Pilots want to carry a 50 g action camera on top of our small quadcopter and set its angle by hand, from 0 to 45 degrees. Please design the mount, 400 a year.

Datum: the midpoint between the two rear fixing screws, on the top plate's upper face.

- Four M2 cap screws, heads 3.8 mm across: two here, 12.25 mm either side, and two the same distance apart, 31.3 mm ahead.
- The flight camera swings up through the plate. Keep clear a middle strip 14 mm wide from 16 mm ahead, and 19 mm wide from 24 mm ahead.
- The battery starts 12 mm behind.
- The action camera has two fingers, 3 mm thick, 3.2 mm apart and 15 mm round. It brings an M5 thumb screw, but no nut.

Full thrust presses the camera down with 3 N. The screws must stay tight under vibration.

The mount is a forked base with three prongs, printed in one piece in PA12 powder. The fork leaves the flight camera its opening.

The middle prong is 2.9 mm thick and the gaps are 3.3 mm, so the 3 mm fingers enter freely and the thumb screw draws the stack tight. Its axis is 8.4 mm up. Round it the gaps are cleared to 7.6 mm radius for the 7.5 mm fingers, which leaves 0.8 mm of base under them.

The outer prongs are 3.8 mm thick. The right one, seen from the front, has a hexagon pocket 2.5 mm deep for a thin M5 nut, 8 mm across flats and up to 2.7 mm thick, with 1.3 mm of nylon behind it to take the pull. The nut may stand 0.2 mm proud, where nothing touches it. The crown is 13.6 mm high, which leaves about 1.1 mm of wall over the nut.

Nylon would creep under the fixing screws. Their holes are 3 mm wide for split steel sleeves 1.5 mm long, under 0.8 mm counterbores in the 2.3 mm base, so the preload goes through steel. Closed, the two front counterbores would leave only 0.2 mm of nylon toward the fork's opening, too thin to print in powder. So they run out through that edge, 0.8 mm deep, and through the rounded corner ahead of it, where a straight slot would leave a thin tip. The heads still seat on the sleeves.

The model, in CadQuery:

```python
"""Action mount. The origin lies on the top plate's upper face, 20.8 mm behind the brief's datum; -y points ahead, and +x to the right as seen from the front."""

import cadquery as cq

print_play = 0.3  # between a printed piece and what it fits over
head_d = 3.8
printed_head_room = head_d + print_play
limiter_d = 3
limiter_l = 1.5
front_post = (12.25, -20.8)
cage_x = front_post[0]
nose_screw = (cage_x, -52.1)
fork = [(10.5, -45, 3), (7.3, -38.2, 2), (7.1, -35.6, 0.8), (0, -34.4, 25)]
mount_t, prong_blend = 2.3, 1.2
mount_half = [(2, -21, 1.5), (4.9, -18.2, 0.8), (14.9, -18.2, 1.8), (14.9, -54.8, 2.4), (9.8, -54.8, 2.3), *fork]
prong_w, prong_gap, cheek_w, prong_bore, finger_room = 2.9, 3.3, 3.8, 5.3, 7.6
prong_axis = (-27, 8.4)  # (y, height over the top plate)
prong_crown = [(-23.6, 13.6, 1), (-30.6, 13.6, 1), (-33.6, 8.3, 1.5)]
mount_nut_af = 8
mount_nut_h = 2.5
mount_nut_play = 0.15
cheek_profile = [(-18.8, 1, 0), (-17.9, 7.5, 1.5), *prong_crown, (-35.2, 1, 0)]
prong_profile = [(-21.6, 1, 0), (-19.4, 8.5, 1.5), *prong_crown, (-34.4, 1, 0)]


def outline(corners):
    """A face through the corners, each rounded to its radius."""
    points = [(x, y) for x, y, r in corners]
    face = cq.Sketch().polygon(points + points[:1])
    for x, y, r in corners:
        if r:
            face = face.reset().vertices(cq.selectors.NearestToPointSelector((x, y, 0))).fillet(r)
    return face.reset()


def whole(half):
    return half + [(-x, y, r) for x, y, r in reversed(half) if x]


def pair(*spots):
    return [(side * x, y) for x, y in spots for side in (1, -1)]


def across(x):
    """The upright plane along the body at x: sketches are (y, z), and extrude toward +x."""
    return cq.Workplane("YZ", origin=(x, 0, 0))


def station(y):
    """The upright plane across the body at y: sketches are (x, z), and extrude toward the nose."""
    return cq.Workplane("XZ", origin=(0, y, 0))


cheek_x = prong_w / 2 + prong_gap
mount_nut_seat = cq.Plane(origin=(cheek_x + cheek_w - mount_nut_h, *prong_axis), xDir=(0, 0, 1), normal=(1, 0, 0))

mount = cq.Workplane("XY").placeSketch(outline(whole(mount_half))).extrude(mount_t)
mount = mount.faces(">Z").edges().fillet(0.6)

for profile, x, width in ((prong_profile, -prong_w / 2, prong_w), (cheek_profile, cheek_x, cheek_w), (cheek_profile, -cheek_x - cheek_w, cheek_w)):
    prong = across(x).placeSketch(outline(profile)).extrude(width)
    mount = mount.union(prong.faces("|X").edges("not <Z").fillet(0.6))

blend = (
    cq.Sketch()
    .push(pair((cheek_x + cheek_w, mount_t)))
    .rect(2 * prong_blend, 2 * prong_blend)
    .reset()
    .push(pair((cheek_x + cheek_w + prong_blend, mount_t + prong_blend)))
    .circle(prong_blend, mode="s")
    .reset()
)
mount = mount.union(
    station(cheek_profile[0][0] - 0.6).placeSketch(blend).extrude(cheek_profile[0][0] - cheek_profile[-1][0] - 1.6)
)

for x in (prong_w / 2, -cheek_x):
    mount = mount.cut(across(x).moveTo(*prong_axis).circle(finger_room).extrude(prong_gap))
mount = mount.cut(
    across(-cheek_x - cheek_w).moveTo(*prong_axis).circle(prong_bore / 2).extrude(2 * (cheek_x + cheek_w))
)
mount = mount.cut(
    cq.Workplane(mount_nut_seat)
    .polygon(6, mount_nut_af + mount_nut_play, circumscribed=True)
    .extrude(mount_nut_h + prong_blend / 4)
)

screws = pair(front_post, nose_screw)
mount = mount.cut(cq.Workplane("XY").pushPoints(screws).circle(limiter_d / 2).extrude(mount_t))
mount = mount.cut(
    cq.Workplane("XY", origin=(0, 0, limiter_l)).pushPoints(screws).circle(printed_head_room / 2).extrude(mount_t)
)

# The front counterbores run out through the fork's inner edge and front corner, where their wall would be too thin to print
mount = mount.cut(
    cq.Workplane("XY", origin=(0, nose_screw[1] + head_d / 2 - 10 / 2, limiter_l))
    .box(2 * cage_x - 1, 10, mount_t, centered=(True, True, False))
)

result = mount
```
